A folding arm carries one rotor of a 340 g drone. Datum: hinge axis, arm's underside z 0, u along the arm.

- It turns 118° between a 6.3 mm pad, 0.8 high, below and a 4.9 mm bore above z 11.3. A 2.5 mm pin runs through; its head bears at z 12.35.
- Two stops on the body end the swing: the open arm meets one with its -y side, up to u 7.5, and the folded arm the other with its +y side, at u 19.
- The root houses a 6.1 mm cam with two 1.66 mm key slots, which slides 1 mm, and its 4.6 mm spring, which pushes up at z 9.8 with up to 35 N.
- Motor at u 93.5, seat z 4.7: four M2 screws on a 12 mm circle.
- Leg below it, 21 across, at z 0.7: two 1.7 mm screws, 7.4 to each side.
- Lens underneath at u 45: 23.8 x 11 x 2.2, with 1.8 mm pegs 18 apart.
- Six leads run inside and leave the root on the +y side. A cover closes the arm from z 5.5 to 11, with three 1.7 mm screws: from below at u 20 and 66, from above at u 78.5.
- Loads: 1.7 N thrust; 10 N sideways, 45 mm below the arm.
- 50,000 a year.

Leads have to be laid in from above, so the arm is an open trough, 11 mm wide with 1.1 mm walls, moulded in tough PC-ABS.

At the root a barrel of about 8.5 mm rises to full height. From below it takes spring and cam, which slides on two moulded keys; above it ends in a 4.8 mm trunnion. Thrust gives 1.7 N x 93.5 mm = 0.16 N m, which pad and trunnion, some 11 mm apart, take as 14 N each. The pin's head bears on a heel behind the axis, so the spring takes up the journals' play.

The lens needs a notch 2.2 mm deep where the trough is only 5.5 mm high. A tall spar along the -y wall bridges it, on the side that the leads leave free.

A caught leg brings 10 N x 45 mm = 0.45 N m into the 21 mm motor pod. Three webs and a blended neck carry that into the trough.

CAD program (build123d, mm):

```python
"""Front left arm."""

import math
from functools import cache
from build123d import *

WALL = 1.2  # shells
DRAFT, SHUT_OFF = 0.7, 3  # degrees: walls, and edges where the mould's halves close on each other
PILOT = 1.35
CLEAR = 2.0
WELL = 3.8
BOSS = 3.8
SCREW_LENGTH = 6
LEAD_IN = 0.3
SEAT_H = 1
ARM_W, ARM_H, ARM_SEAM, ARM_WALL = 11, 11, 5.5, 1.1
FRONT_ARM = 93.5
REAR_ARM = 89.5
FRONT_SEAT, FRONT_POD_LOW, REAR_SEAT, REAR_POD_LOW = 4.7, 0.7, -4, -9.5  # motor seat and the pod's lower edge
POD_D, POD_RIM, ARM_SHORT = 21, 0.8, 10  # the arm ends ARM_SHORT before the motor's axis
GUSSET_FROM, GUSSET_TO = 60, 76
LENS_AT = 45
LENS_L = 24
LENS_H = 2.2
LENS_PEGS = 18
PEG_D = 1.8
FRONT_END_SCREW = 78.5
NECK_FROM, NECK_WEB, NECK_BLEND = 69, 2.2, 2.5  # three webs tie a front pod to its arm
UNDER_SCREWS = (20, 66)  # the cover screws that go in from below
UNDER_SEAT, TOP_SEAT = 2.3, 9  # where the cover screws' heads bear
CAP_SCREW = 7.4  # leg and foot screws from the motor's axis
PIN_D = 2.5
PAD_D, PAD_H, TRUNNION_D, TRUNNION_H, JOURNAL_PLAY = 6.3, 0.8, 4.8, 1.2, 0.1  # an arm turns on the lower cheek's pad, and its trunnion in the upper cheek
HEEL, HEEL_H = -0.5, 0.15  # the pin's head bears behind the axis, so the spring takes up the journals' play the same way as thrust does
BARREL_D = 8.5
TROUGH_LOW = 3.6
POCKET_H = 9.8
KEY_W = 1.4
KEY_R = 2.5
BITE = 0.4
GABLE_H = 0.3
TIP_ROOM = 0.45  # under the lobes' tips at a stop: the cam sinks into it as it takes up its keys' play and as it wears, and still bears on its flanks
SPRING_D = 4.6
SPRING_WIRE = 0.7
STOP_REACH = 7.5  # from the hinge to the end of an open arm's stop
PIN_BORE = PIN_D + JOURNAL_PLAY
POCKET_D = PAD_D + JOURNAL_PLAY
FLANK_H = BITE + GABLE_H + TIP_ROOM
CAM_Z = PAD_H + 2 * FLANK_H - BITE
MOTOR_PCD = 12


def tan(degrees):
    return math.tan(math.radians(degrees))


def polar(r, degrees):
    return Vector(r * math.cos(math.radians(degrees)), r * math.sin(math.radians(degrees)))


def both(*solids):
    return [*solids, *(s.mirror(Plane.XZ) for s in solids)]


def corners(points):
    """For each corner of an outline: its point, its radius and the two ways along its sides."""
    flat = [Vector(p[0], p[1]) for p in points]
    return [(p, q[2] if len(q) > 2 else 0, (flat[k - 1] - p).normalized(), (flat[(k + 1) % len(flat)] - p).normalized()) for k, (p, q) in enumerate(zip(flat, points))]


def outline(points):
    """A face on z = 0 from corners (x, y) or (x, y, radius)."""
    arcs = []
    for p, r, back, on in corners(points):
        half = math.radians(back.get_angle(on)) / 2
        arcs.append((p + back * (r / math.tan(half)), p + (back + on).normalized() * (r / math.sin(half) - r), p + on * (r / math.tan(half))) if r else (p, None, p))
    edges = []
    for (a, mid, b), after in zip(arcs, [*arcs[1:], arcs[0]]):
        edges += [Edge.make_three_point_arc(a, mid, b)] if mid else []
        edges += [Edge.make_line(b, after[0])] if (after[0] - b).length > 1e-6 else []
    return Face(Wire(edges))


def oblong(x0, x1, y0, y1, r=0):
    return [(x0, y0, r), (x1, y0, r), (x1, y1, r), (x0, y1, r)]


def drafted(shape, z0, z1, angle=DRAFT):
    """An outline or face, true at z0, drawn to z1 and narrowing by the angle."""
    face = shape if isinstance(shape, Face) else outline(shape)
    solid = Solid.extrude(face.moved(Pos(0, 0, z0)), (0, 0, z1 - z0))
    sides = [f for f in solid.faces() if abs(f.normal_at().Z) < 0.5]
    return solid.draft(sides, Plane((0, 0, z0), z_dir=(0, 0, z1 - z0)), angle) if angle else solid


def post(x, y, d, z0, z1, angle=DRAFT):
    """A round boss or core, d across at z0 and narrowing toward z1."""
    at, high = Plane((x, y, z0), x_dir=(1, 0, 0), z_dir=(0, 0, z1 - z0)), abs(z1 - z0)
    return Solid.make_cone(d / 2, d / 2 - high * tan(angle), high, at) if angle else Solid.make_cylinder(d / 2, high, at)


def bore(x, y, d, z0, z1):
    return post(x, y, d, z0, z1, 0)


def lead_in(x, y, d, z, way, size=LEAD_IN):
    """The chamfer at the mouth of a bore that runs up (way 1) or down (-1) from z."""
    return post(x, y, d + 2 * size + 0.2, z - way * 0.1, z + way * (size + 0.1), 45)


def slab(x0, x1, y0, y1, z0, z1):
    return Solid.make_box(abs(x1 - x0), abs(y1 - y0), abs(z1 - z0), Plane((min(x0, x1), min(y0, y1), min(z0, z1))))


def rib(a, b, thick, z0, z1):
    a, b = Vector(*a), Vector(*b)
    side = (b - a).normalized().cross(Vector(0, 0, thick / 2))
    return drafted([(p.X, p.Y) for p in (a + side, b + side, b - side, a - side)], z0, z1, 0.55)


def crosswise(solid):
    """A solid that was drawn on x and z, along y."""
    return solid.rotate(Axis.X, -90).mirror(Plane.XY)


def lengthwise(solid):
    """A solid that was drawn on y and z, along x."""
    return solid.moved(Plane.YZ.location)


def across(points, y0, y1, angle=0):
    return crosswise(drafted(points, y0, y1, angle))


def along(points, x0, x1, angle=0):
    return lengthwise(drafted(points, x0, x1, angle))


def level(part, z):
    """The flat faces of a part that lie at height z."""
    return part.faces().filter_by(Plane.XY).filter_by_position(Axis.Z, z - 0.001, z + 0.001)


def rim_at(part, z):
    return [edge for face in level(part, z) for edge in face.outer_wire().edges()]


def handed(part, mirrored):
    return mirror(part, Plane.XZ) if mirrored else part


def arm_sizes(front):
    """Length, motor seat and the pod's lower edge."""
    return (FRONT_ARM, FRONT_SEAT, FRONT_POD_LOW) if front else (REAR_ARM, REAR_SEAT, REAR_POD_LOW)


def beam(to, under=0):
    r = ARM_W / 2 - under
    return [(-r, -r, r), (to, -r), (to, r), (-r, r, r)]


def keel(front, above=0):
    """All that lies over the arm's underside, or so far above it: level, but for the lens's step and the rear arm's gusset."""
    a, b = LENS_AT - LENS_L / 2 - above, LENS_AT + LENS_L / 2 + above
    line = [(-10, above), (a - 0.1, above), (a, LENS_H + above), (b, LENS_H + above), (b + 0.1, above)]
    line += [(120, above)] if front else [(GUSSET_FROM + above / 3, above), (GUSSET_TO + above / 3, REAR_POD_LOW + above), (120, REAR_POD_LOW + above)]
    return across([*line, (120, 20), (-10, 20)], -20, 20)


def trough(z0, z1, past=1):
    """The way for the leads round the root."""
    return drafted([(4.4, 0), (4.4, 8), (-8, 8), (-8, -past), (0, -past)], z0, z1, SHUT_OFF)


def over_pod(front):
    length, seat, _ = arm_sizes(front)
    end, rim = length - ARM_SHORT, seat + POD_RIM
    return across([(end + (ARM_SEAM - rim) * tan(SHUT_OFF), rim), (150, rim), (150, 40), (end - (40 - ARM_SEAM) * tan(SHUT_OFF), 40)], -60, 60)


def channel(front, under=ARM_WALL):
    """The room in an arm that is open from above."""
    length, seat, _ = arm_sizes(front)
    half = ARM_W / 2 - under
    room = (drafted(oblong(3, length - POD_D / 2 - 0.1, -half, half), ARM_SEAM + 0.1, -12) & keel(front, under)).solid()
    ways = [drafted(oblong(length - 13, length - 7, -3.9, 3.9), ARM_SEAM + 0.1, seat)]
    return [room, *ways, *([drafted(oblong(length - 13, length - 7.3, NECK_WEB / 2 + 0.1, 2.9), ARM_SEAM, 1.7)] if front else [])]


def cap_screws(front):
    return [(0, CAP_SCREW), (0, -CAP_SCREW)] if front else [(CAP_SCREW, 0), (-CAP_SCREW, 0)]


def motor_screws():
    return [tuple(polar(MOTOR_PCD / 2, 45 + 90 * k))[:2] for k in range(4)]


def side_lines(u, z0, z1):
    return [slab(u - 0.3, u + 0.3, side * (ARM_W / 2 - 0.28), side * ARM_W, z0, z1) for side in (1, -1)]


def cam_pocket():
    """The room for cam and spring. The cam slides on two pointed keys, whose upper ends grip the spring."""
    low, w = CAM_Z - TIP_ROOM + 0.1, KEY_W / 2
    key = across([(LEAD_IN - w, low), (w - LEAD_IN, low), (w, low + 0.4), (w + 0.08, ARM_H), (-w - 0.08, ARM_H), (-w, low + 0.4)], 0, 5)
    key &= along([(KEY_R, low), (KEY_R - 0.06, POCKET_H - 1.3), (SPRING_D / 2 + 0.01, POCKET_H - SPRING_WIRE), (SPRING_D / 2 - 0.01, ARM_H), (5, ARM_H), (5, low)], -2, 2)
    room = post(0, 0, POCKET_D + 0.02, -0.1, POCKET_H, 0.55).fuse(lead_in(0, 0, POCKET_D, 0, 1))
    return room.rotate(Axis.Z, 90) - both(key.solid())


def trunnion():
    """Turns in the upper cheek, with the heel that the pin's head bears on."""
    top = ARM_H + TRUNNION_H
    stub = bore(0, 0, TRUNNION_D, ARM_H - 0.1, top + HEEL_H) - slab(HEEL, 5, -5, 5, top, top + 1)
    return stub - [lead_in(0, 0, PIN_BORE, top, -1, 0.15), bore(0, 0, PIN_BORE, 0, top + 1)]


def pod_plan():
    """A front pod, blended into its arm."""
    with BuildSketch() as plan:
        with Locations((FRONT_ARM, 0)):
            Circle(POD_D / 2)
            Rectangle(POD_D - 6, ARM_W, align=(Align.MAX, Align.CENTER))
        fillet(plan.vertices().filter_by_position(Axis.X, FRONT_ARM - POD_D / 2, FRONT_ARM - 1), NECK_BLEND)
    return plan.face()


def neck_webs():
    """Carry a landing's load from the leg's pod into a front arm."""
    wall, web, ring, floor = ARM_W / 2 - ARM_WALL + 0.1, ARM_W / 2 - NECK_WEB, FRONT_ARM - POD_D / 2 + 0.6, ARM_WALL - 0.3
    side = drafted([(NECK_FROM, wall), (FRONT_END_SCREW, web), (ring, web), (ring, wall + 0.3), (NECK_FROM, wall + 0.3)], floor, FRONT_SEAT)
    return [*both(side), rib((FRONT_END_SCREW, 0), (ring, 0), NECK_WEB, floor, FRONT_SEAT)]


def spar():
    """Runs from a front arm's root to its neck and bridges the lens's notch, on the side that the leads leave free; it stands inside the cover's wall."""
    a, b, wall, floor, top = STOP_REACH + 3.5, FRONT_END_SCREW - 3, ARM_WALL - ARM_W / 2, ARM_WALL - 0.3, ARM_H - ARM_WALL - 0.4
    flank = across([(a - 1, 0), (b + 1, 0), (b + 1, FRONT_SEAT), (b - 8, top + 0.5), (a + 8, top + 0.5), (a + 1, ARM_SEAM), (a - 1, ARM_SEAM)], -9, 0)
    web = (rib((a, wall + 0.75), (b, wall + 0.75), 1.35, floor, top) & flank).solid()
    ties = [rib((u, -2.4), (u, wall + 0.6), 2.6, floor, UNDER_SEAT + ARM_WALL + SEAT_H) for u in UNDER_SCREWS]
    return [*((solid & keel(True, 0.5)).solid() for solid in (web, rib((a, wall), (b, wall), 0.8, floor, ARM_SEAM))), *ties]


def root_webs(z0, z1):
    """Carry the stop's push from the arm's wall to its root."""
    return [rib((STOP_REACH - 0.8, -5), (STOP_REACH - 0.8, 2.6), 1.7, z0, z1), rib((3.6, 1.8), (STOP_REACH - 0.8, 1.8), 1.5, z0, z1), rib((2.5, -4.05), (STOP_REACH + 4, -4.05), 1.6, z0, z1)]


def screw_well(u):
    return post(u, 0, WELL - 0.3, UNDER_SEAT, -9, -DRAFT)


def lens_window():
    return drafted(oblong(LENS_AT - 6.6, LENS_AT + 6.6, -2.2, 2.2, 0.8), LENS_H + 2, LENS_H - 0.5, 0)


@cache
def make_arm(front, mirrored=False):
    length, seat, low = arm_sizes(front)
    rim, cheek = seat + POD_RIM, UNDER_SEAT + ARM_WALL + SEAT_H
    with BuildPart() as arm:
        add(drafted(beam(length - 5), ARM_SEAM, -12))
        add(keel(front), mode=Mode.INTERSECT)
        add([over_pod(front), bore(length, 0, POD_D + 0.2, low, low - 2)], mode=Mode.SUBTRACT)
        add(drafted(pod_plan(), rim, low) if front else post(length, 0, POD_D, rim, low))
        add(bore(length, 0, POD_D - 2, seat, rim + 1), mode=Mode.SUBTRACT)
        add(side_lines(65.4 if front else 13.5, -1, ARM_SEAM + 1), mode=Mode.SUBTRACT)
        # inside
        add([*channel(front), trough(ARM_SEAM + 1, TROUGH_LOW)], mode=Mode.SUBTRACT)
        barrel = post(0, 0, BARREL_D + 0.1, ARM_WALL - 0.3, ARM_H)
        add([barrel.chamfer(LEAD_IN, None, rim_at(barrel, ARM_H)), trunnion(), *root_webs(ARM_WALL - 0.3, ARM_SEAM), rib((2.5, 3.4), (STOP_REACH + 1, 3.4), 2.6, ARM_WALL - 0.3, TROUGH_LOW)])
        add([cam_pocket(), bore(0, 0, PIN_BORE, 0, ARM_H), lens_window()], mode=Mode.SUBTRACT)
        add([bore(LENS_AT + side * LENS_PEGS / 2, 0, PEG_D + 0.1, 0, ARM_SEAM) for side in (1, -1)], mode=Mode.SUBTRACT)
        for u in UNDER_SCREWS:
            add((post(u, 0, 5.6, UNDER_SEAT + ARM_WALL, -8, -DRAFT) & keel(front, 0.5)).solid())
            add(both(along([(BOSS / 2, 1), (2.95, 1), (2.92, cheek), (BOSS / 2 + LEAD_IN, cheek), (BOSS / 2 + 0.02, cheek - 0.5)], u - 1, u + 1)))  # locate the cover's boss
            add([screw_well(u), bore(u, 0, CLEAR, 0, ARM_SEAM)], mode=Mode.SUBTRACT)
        if front:
            add([post(FRONT_END_SCREW, 0, BOSS + 0.1, ARM_WALL - 0.3, TOP_SEAT - ARM_WALL), *neck_webs(), *spar()])
            add(bore(FRONT_END_SCREW, 0, PILOT, ARM_H, TOP_SEAT - SCREW_LENGTH - 1), mode=Mode.SUBTRACT)
        bosses = [post(length + x, y, BOSS + 0.6, seat, low - 1) for x, y in cap_screws(front)]
        bosses += [rib((length - POD_D / 2, -0.3), (length - 2, -0.3), 1.6, seat, low + 1.15)] if front else []
        add(post(length, 0, POD_D - 2.5, low - 0.1, seat - WALL) - bosses, mode=Mode.SUBTRACT)
        if front:
            add([post(length + x, y, BOSS + 0.6, seat - 0.3, rim) for x, y in cap_screws(front)])
        add([bore(length + x, y, PILOT, low - 1, low + SCREW_LENGTH) for x, y in cap_screws(front)], mode=Mode.SUBTRACT)
        add([bore(length, 0, 5, low, rim), *(bore(length + x, y, 2.3, seat - 2, rim) for x, y in motor_screws())], mode=Mode.SUBTRACT)
    return handed(arm.part, mirrored)


result = make_arm(True)
```
